- Keeps two ball bearings apart inside a guide wheel, so that tightening the axle screw does not load the balls.
- Bearings: 12 × 24 × 6 mm; the inner rings are 15.8 mm across outside.
- Axle: 11.98 mm diameter.
- Wheel: a rib 4 mm wide separates the outer rings; its bore is 22 mm and it turns.
- Clamping force through the inner rings: about 8 kN.
- The bearings are sealed, but oil mist gets to the wheel.
- A hundred are needed each year.

The length matters most. It has to equal the wheel's 4 mm rib, or the clamped inner rings would push the bearings against each other, so both ends are faced.

The outside is 15 mm. That stays within the 15.8 mm inner rings and 3.5 mm clear of the turning rib. A bore of 12.1 mm slides over the axle without locating on it.

The remaining section is 62 mm². Under 8 kN it carries 130 MPa, which stainless 303 bears without yielding. The material also resists rust without a coating, and a coating would change the length. Turned from bar, it is a few minutes' work.

CAD program (CadQuery, mm):

```python
"""Wheel spacer."""

import cadquery as cq

WHEEL_W = 16
WHEEL_BEARING = (12, 24, 6)  # 6901-2RS
WHEEL_RIB = WHEEL_W - 2 * WHEEL_BEARING[2]
WHEEL_SPACER_OUT, WHEEL_SPACER_IN = 15, WHEEL_BEARING[0] + 0.1

result = (
    cq.Workplane("XY")
    .circle(WHEEL_SPACER_OUT / 2)
    .circle(WHEEL_SPACER_IN / 2)
    .extrude(WHEEL_RIB)
)
```
